- A resistivity probe must stay under water while a wafer rinser drains past it. This dam holds the water back inside the drain box.
- Datum: middle of the box's inner floor; y rearward, z up.
- Box: PP, 84 mm wide inside, front wall at y −43. The dam stands across it.
- Probe: 13 mm diameter, centred at y −27, tip at z 2.
- Outlet: hole in the floor behind the dam, its front edge at y −2.6.
- Inlet: pipe through the front wall, the lowest point of its bore at z 32.5. Water should not back up into it.
- Flow: up to 8 L/min of deionized water; at times hydrogen peroxide.
- No water may stand round the probe between cycles.
- 300 a year, two in each machine.

The height lies between two limits: the probe's tip at 2 mm and the inlet's floor at 32.5 mm. With the whole 8 L/min going over the top, the water stands about (0.000133 / (1.84 × 0.084))^⅔ = 9 mm deep over the dam. A 24 mm dam puts the surface near 33 mm, 0.5 mm over the inlet's floor, and backs water up into the pipe. The dam is therefore 22 mm high: the surface then stands near 31 mm, 1.5 mm under the inlet's floor, and the dam still covers the lowest 20 mm of the probe.

The plate is 83.8 mm wide, 0.1 mm short of each wall, and uses the full width to keep that depth low. It is 6 mm polypropylene, which welds to the box and stands peroxide. It fits between probe and outlet, from y −13 to −7.

A 3 mm hole drains the well to 1.5 mm at best, just below the probe's tip. But surface tension can hold back up to 4 × 0.072 / 0.003 = 96 Pa, or 10 mm of water, at so small a hole, and the tip is only 0.5 mm clear. Such a hole can leave water round the probe. The well therefore drains through a slot 16 mm wide and 6 mm high, open at the floor. A steel screen 1 mm thick lies on the floor behind the dam and leaves 5 mm of that height free. The slot then passes up to about 2 L/min of the 8. The other 6 still stand about 7.5 mm deep over the dam, so the probe stays covered. Even with the slot, water can stay 2 × √(0.072 / 9810) × sin(95° / 2) = 0.004 m, or 4 mm, deep on a level polypropylene floor, which it wets poorly (contact angle about 95°). The screen can add its own 1 mm, which makes 5 mm, or 3 mm over the probe's tip. The slot's edges can hold back more: up to 0.072 × 0.042 / 0.00008 = 38 Pa, or 3.9 mm of water over the middle of the free opening at z 3.5, which makes 7.4 mm. So the designer of the box's lid, which carries the probe, is asked to set it 6 mm higher, on a pad of that thickness, with its tip at z 8, 0.6 mm clear of that water; the 22 mm dam then covers its lowest 14 mm. How far and how fast the well then drains is to be tested.

The model, in CadQuery:

```python
"""Drain weir. Keeps the probe under water while 8 L/min pass, at most 9 deep over it; the well drains through the slot at the floor afterwards.
Drawn lying on its rear face: y is up in the box and z points to the front. The origin is the middle of the rear face's lower edge, at y -7 in the box."""

import cadquery as cq

PP_THIN = 6
SUMP_ROOM = (84, 86)
WEIR_H = 22
WEIR_SLOT = (16, 6)  # width and height; a smaller one would hold more water back

half = SUMP_ROOM[0] / 2 - 0.1

result = (
    cq.Workplane("XY")
    .box(2 * half, WEIR_H, PP_THIN, centered=(True, False, False))
    .cut(cq.Workplane("XY").box(*WEIR_SLOT, PP_THIN, centered=(True, False, False)))
)
```
